A suction fan draws air out of a plastic dirty-water tank. The joint between the tank's flat back and the fan's flange must not leak.

Requirements:
- Tank and flange face each other 4 mm apart. A 2 mm steel wall stands between them, with a 58 mm hole round the port's axis.
- A rubber sleeve of 38.4 mm diameter stands 2 mm out of the tank round the port.
- Vacuum up to 15 kPa, which can draw the tank's back up to 1 mm further away.
- The tank's face is moulded and not quite flat.
- Humid air with traces of detergent.
- The fan is taken off for service and goes back on the same seal.
- 1,500 a year.

The gap moves, so the seal has to follow it. A soft ring 6 mm thick is squeezed by 2 mm when the fan is bolted on, a third of its height. If the vacuum draws the tank 1 mm away, 1 mm of squeeze is left on a new ring. Foam that stays squeezed takes a set, though: a set of a quarter of the 2 mm leaves only 0.5 mm, and a set of half leaves none, so the joint would leak. The foam is therefore to be ordered with a compression set of at most 25%, and after a service the ring goes back on only if it still stands at least 5.5 mm high when free. The ordered figure comes from a test of about a day, after which the foam may rest, while this ring stays squeezed for months and must follow the tank at once. Whether it stays tight and can be used again is thus still open: a ring kept squeezed to 4 mm for a whole service interval must then seal a gap of 5 mm at 15 kPa. If it leaks, the ring must be cut from 8 mm foam. Squeezed by 4 mm, that keeps 1 mm of squeeze at the 5 mm gap even with a set of half, and in the joint it is still less high than wide.

The ring's diameters come from its neighbours with a little air: 56 mm outside passes the 58 mm hole, and 41 mm inside clears the rubber sleeve by 1.3 mm all round. The 7.5 mm of width between them is wider than the ring is high, so it doesn't roll inward under the vacuum.

Closed-cell foam adapts to the uneven moulded face at low force and takes up no water. A steel-rule die cuts it from sheet, which needs no mould.

The part in build123d (millimetres):

```python
"""Fan gasket."""

from build123d import *

GASKET_T = 6
Z = Vector(0, 0, 1)
ADD = Mode.ADD
CUT = Mode.SUBTRACT


def rods(d, starts, way, length, mode=ADD):
    """Round bosses or pins from each start along a way."""
    with Locations(*[Plane(start, z_dir=way) for start in starts]):
        Cylinder(d / 2, length, align=(Align.CENTER, Align.CENTER, Align.MIN), mode=mode)


def holes(d, starts, way, depth):
    rods(d, starts, way, depth, CUT)


outer = 56
wire = 7.5
length = GASKET_T

with BuildPart() as p:
    rods(outer, [(0, 0, 0)], Z, length)
    holes(outer - 2 * wire, [(0, 0, 0)], Z, length)

result = p.part
```
